Outer half of a robot's wheel gearbox. Datum: wheel axis at the joint with the cover; x rearward, y up, z outward.
- Axle bearing: 42 × 12 mm, z 39 to 51, 2,550 N in bumps. Seal: 40 × 7, from z 52.5, changed from outside.
- Bearings 16 × 5, from z 30, at (38.8, −12.6) and (50.3, 15.8).
- Gear teeth within z 0 to 30: radius 34.8 on the datum, 26.1 and 21.8 on those bearings' axes.
- Hull wall: inner face z 39, hole 48.3, six 4.5 holes on a 59 circle, the first 30° from x; the joint keeps water out.
- Cover and posts: M4×45 screws at (−33, ±32) and (71, ±36), reaching z −17.5; two 3 mm dowels at (−34.5, 24) and (72, −26), reaching z 8.
- Room inside the hull: x −40 to 78, y ±43, but ±39 ahead of x 21. Behind x 62 a heat sink lies at z 32.5, over a pad squeezed to 0.8.
- 600 a year.

Three gear axes must keep their distances, so the pocket and all three bearing seats are cut from the joint face in one holding. That, and 600 a year, point to milling from 6061-T6 rather than casting and then machining the same seats.

A 48 mm nose carries the axle bearing through the hull wall, with 3 mm of metal round it: 2,550/(42 × 12) = 5 MPa. A 1.5 mm land separates bearing and seal, so the seal comes out without opening the case.

The side walls are 3 mm, and 2.2 at the lowered front. The 9 mm floor takes six blind M4 threads; they lie inside the O-ring groove, on the wet side, so they must not break through. Behind x 61 the floor is cut down to z 31.7 for the heat sink's pad, which leaves 1.7 mm.

One dowel has a round hole, the other a 3 × 4 mm slot pointing at it, so their spacing need not match the cover's exactly.

CAD program (CadQuery, mm):

```python
"""Gear housing. Here z counts from the hull's middle plane: the joint with the cover, the brief's z 0, lies at z 38."""

import math
import cadquery as cq

WALL = 3
CLEARANCE = {2: 2.4, 3: 3.4, 4: 4.5, 6: 6.6, 8: 9, 12: 13}  # ISO 273 medium, but fine for M12
HULL_U = 77
SINK_X, SINK_BASE, SINK_T, SINK_TONGUE = 135, (92, 72), 6.5, 27  # the tongue reaches forward over the left gear housing
CASE_PAD_GAP = 0.8
PINION_TEETH, WHEEL_TEETH = 17, 85
MODULES = (0.5, 0.6, 0.8)
CENTRES = [m * (PINION_TEETH + WHEEL_TEETH) / 2 for m in MODULES]
MESH_ANGLES = (168, 68, -18)  # from each wheel to its pinion


def polar(start, length, angle):
    return start[0] + length * math.cos(math.radians(angle)), start[1] + length * math.sin(math.radians(angle))


SLOW_AT = polar((0, 0), CENTRES[2], MESH_ANGLES[2])
FAST_AT = polar(SLOW_AT, CENTRES[1], MESH_ANGLES[1])
CASE_X, CASE_H, CASE_R = (-39, 77), 42.5, 6
WAIST_H, WAIST_X, WAIST_WALL, WAIST_R = 38, (22, 32), 2.2, 10  # the front is lower, as the room in the hull is there
CASE_CUTS, CASE_POCKET_R = (21, 22.5, 14.5), 7  # pocket corners: front, rear foot, rear top
JOINT_U = 38
FLOOR_U = 68
NOSE_U = 98
NOSE_D = 48
REBATE_X, REBATE_U = SINK_X - SINK_BASE[0] / 2 - SINK_TONGUE - 1, HULL_U - SINK_T - CASE_PAD_GAP  # for the heat sink's tongue
TIE_SCREWS = [(x, s * h) for x, h in ((-33, 32), (71, 36)) for s in (-1, 1)]
TIE_SINK_D, TIE_SINK = 8, 11.5
DOWELS = [(-34.5, 24), (72, -26)]
DOWEL_D = 3
DOWEL_DEPTH = 9
DOWEL_SLOT_L = 4  # the second stands in a slot that points at the first, and only clocks the cover
MOUNT_R, MOUNT_ANGLES = 29.5, range(30, 360, 60)
MOUNT_THREAD, MOUNT_DRILL = 6.3, 7.4  # blind: they lie on the wet side of the O-ring
RING_BORE, RING_CORD, RING_GROOVE = 68, 2, (2.7, 1.6)  # O-ring 68 x 2; groove width and depth
GROOVE_R = (RING_BORE + RING_CORD - RING_GROOVE[0]) / 2
BEARINGS = {"625": (5, 16, 5, 8.5), "6902": (15, 28, 7, 19.2), "6004": (20, 42, 12, 27)}  # bore, outside, width, inner ring; tight on the shafts, sliding in H7 seats
RELIEF_D, RELIEF = {"625": 12, "6902": 23}, 0.5  # keeps the inner ring off the floor
SEAT_LEAD_IN = 0.6
MAIN_BEARING_U = 77
LAND_BORE = 35
SEAL, SEAL_U = (25, 40, 7), 90.5  # DIN 3760 AS, its dust lip outward; it is put in and taken out from outside


def across(u):
    """The workplane at u from the middle plane, facing out to the left."""
    return cq.Workplane("XY", origin=(0, 0, u))


def case_body():
    half = [(CASE_X[0], WAIST_H), (WAIST_X[0], WAIST_H), (WAIST_X[1], CASE_H), (CASE_X[1], CASE_H)]
    return (
        across(JOINT_U)
        .polyline([(x, -h) for x, h in half] + half[::-1])
        .close()
        .extrude(HULL_U - JOINT_U)
        .edges("|Z and (not (<X or >X))")
        .fillet(WAIST_R)
        .edges("|Z and (<X or >X)")
        .fillet(CASE_R)
    )


def case_pocket():
    front, rear, h, waist = CASE_X[0] + WALL, CASE_X[1] - WALL, CASE_H - WALL, WAIST_H - WAIST_WALL
    nose, foot, top = CASE_CUTS
    half = [(front, waist - nose), (front + nose, waist), (WAIST_X[0] + 1, waist), (WAIST_X[1], h)]
    return (
        across(JOINT_U)
        .polyline([(x, -y) for x, y in half] + [(rear - foot, -h), (rear, foot - h), (rear, h - top), (rear - top, h)] + half[::-1])
        .close()
        .extrude(FLOOR_U - JOINT_U)
        .edges("|Z")
        .fillet(CASE_POCKET_R)
    )


def seat(at, d, mouth, floor):
    """A bore with a lead-in at its mouth."""
    way = math.copysign(SEAT_LEAD_IN, floor - mouth)
    return (
        cq.Workplane("XZ")
        .polyline([(0, mouth), (d / 2 + SEAT_LEAD_IN, mouth), (d / 2, mouth + way), (d / 2, floor), (0, floor)])
        .close()
        .revolve(360, (0, 0), (0, 1))
        .translate((*at, 0))
    )


LAND_U = MAIN_BEARING_U + BEARINGS["6004"][2]

nose = across(HULL_U).circle(NOSE_D / 2).extrude(NOSE_U - HULL_U).faces(">Z").edges().chamfer(SEAT_LEAD_IN)
rebate = cq.Workplane("XY", origin=(REBATE_X, 0, REBATE_U)).box(
    CASE_X[1] - REBATE_X, 2 * CASE_H, HULL_U - REBATE_U, centered=(False, True, False)
)

housing = (
    case_body()
    .union(nose)
    .cut(case_pocket())
    .cut(rebate)
    .cut(seat((0, 0), BEARINGS["6004"][1], FLOOR_U, LAND_U))  # 6004, H7
    .cut(seat((0, 0), SEAL[1], NOSE_U, SEAL_U))  # DIN 3760, H8
    .cut(across(LAND_U).circle(LAND_BORE / 2).extrude(SEAL_U - LAND_U))
)

for at in (FAST_AT, SLOW_AT):
    floor = FLOOR_U + BEARINGS["625"][2]
    housing = housing.cut(seat(at, BEARINGS["625"][1], FLOOR_U, floor)).cut(
        across(FLOOR_U).moveTo(*at).circle(RELIEF_D["625"] / 2).extrude(floor + RELIEF - FLOOR_U)
    )

mounts = [polar((0, 0), MOUNT_R, a) for a in MOUNT_ANGLES]
housing = (
    housing.copyWorkplane(across(HULL_U))
    .circle(GROOVE_R + RING_GROOVE[0])
    .circle(GROOVE_R)
    .cutBlind(-RING_GROOVE[1])
    .pushPoints(mounts)
    .circle(4 / 2)
    .cutBlind(-MOUNT_THREAD)  # M4
    .pushPoints(mounts)
    .circle(3.3 / 2)
    .cutBlind(-MOUNT_DRILL)
    .pushPoints(TIE_SCREWS)
    .cboreHole(CLEARANCE[4], TIE_SINK_D, TIE_SINK)
)

(x0, h0), (x1, h1) = DOWELS
slot_angle = math.degrees(math.atan2(h1 - h0, x1 - x0))
housing = (
    housing.cut(seat(DOWELS[0], DOWEL_D, JOINT_U, JOINT_U + DOWEL_DEPTH))
    .copyWorkplane(across(JOINT_U))
    .pushPoints(DOWELS)
    .circle((DOWEL_D - 0.2) / 2)
    .cutBlind(DOWEL_DEPTH + 0.6)
    .pushPoints([DOWELS[1]])
    .slot2D(DOWEL_SLOT_L, DOWEL_D, slot_angle)
    .cutBlind(DOWEL_DEPTH)
    .pushPoints([DOWELS[1]])
    .slot2D(DOWEL_SLOT_L + 2 * SEAT_LEAD_IN, DOWEL_D + 2 * SEAT_LEAD_IN, slot_angle)
    .cutBlind(SEAT_LEAD_IN, taper=45)
)

result = housing
```
